A flat cover closes an opening in the top of a rover's frame tube and must keep blown sand out.

- Cover: 88 × 210 mm, 3 mm aluminium, with corners of 8 mm radius.
- Opening: 60 × 160 mm, in the middle of the cover, with corners of 12 mm radius.
- Four M5 screws at (±30, ±93) mm from the centre. Round each lies an aluminium ring, 7.5 mm outside and 1 mm thick, on which the cover comes to rest.
- The cover comes off now and then, and the seal should survive it.
- Eight a year.

The rings fix the closed gap at 1 mm at the screws, so the seal has to be thicker than that, and soft enough for a 3 mm cover to bow between its screws by less than the squeeze. Soft closed-cell foam 1.5 mm thick is squeezed by a third at the rings. It can't be crushed further however hard the screws are turned, so it springs back for the next closing.

Halfway along the 186 mm between screws the squeeze is less. Soft foam squeezed by a third pushes back with about 0.03 MPa, which is 0.84 N/mm on the two 14 mm bands. Taken as a beam free to tilt at its screws, the cover would bow by 0.94 mm under that load, but the load fades as the foam expands. It fades least near the screws, and the two balance at a bow of about 0.38 mm. That leaves 0.12 mm of squeeze. Screws drawn tight on their rings let the cover tilt less, so there should be more, but 0.12 mm can't be counted on to keep sand out if the tube or the cover is uneven. On the first rover, a strip of paper shut in halfway along each side must be held fast. If it slides out, cover, foam and tube need two more screws, with rings, at (±37, 0) mm. They halve the span and leave about 0.45 mm of squeeze.

Outline and opening follow the cover and the tube. That leaves a band 14 mm wide along the sides and 25 mm at the ends, where the screws are. The holes are 7.8 mm, so the foam fits round the rings and not under them. It is laser-cut from sheet, which needs no die for eight a year.

CAD program (build123d, mm):

```python
"""Access gasket."""

from build123d import *

GASKET = 1.5
GASKET_HOLE = 7.8
WINDOW_R = 12
ACCESS, ACCESS_WINDOW, ACCESS_SCREWS = (88, 210), (60, 160), (60, 186)
CUT = Mode.SUBTRACT


def grid(dx, dy):
    return [(x * dx / 2, y * dy / 2) for x in ((-1, 1) if dx else (0,)) for y in ((-1, 1) if dy else (0,))]


size = ACCESS
thickness = GASKET
corner = 8
holes = {GASKET_HOLE: grid(*ACCESS_SCREWS)}
window = ACCESS_WINDOW
middle = (0, 0)

with BuildPart() as part:
    with BuildSketch():
        with Locations(middle):
            RectangleRounded(*size, corner)
        if window:
            RectangleRounded(*window, WINDOW_R, mode=CUT)
        for diameter, points in holes.items():
            with Locations(*points):
                Circle(diameter / 2, mode=CUT)
    extrude(amount=thickness)

result = part.part
```
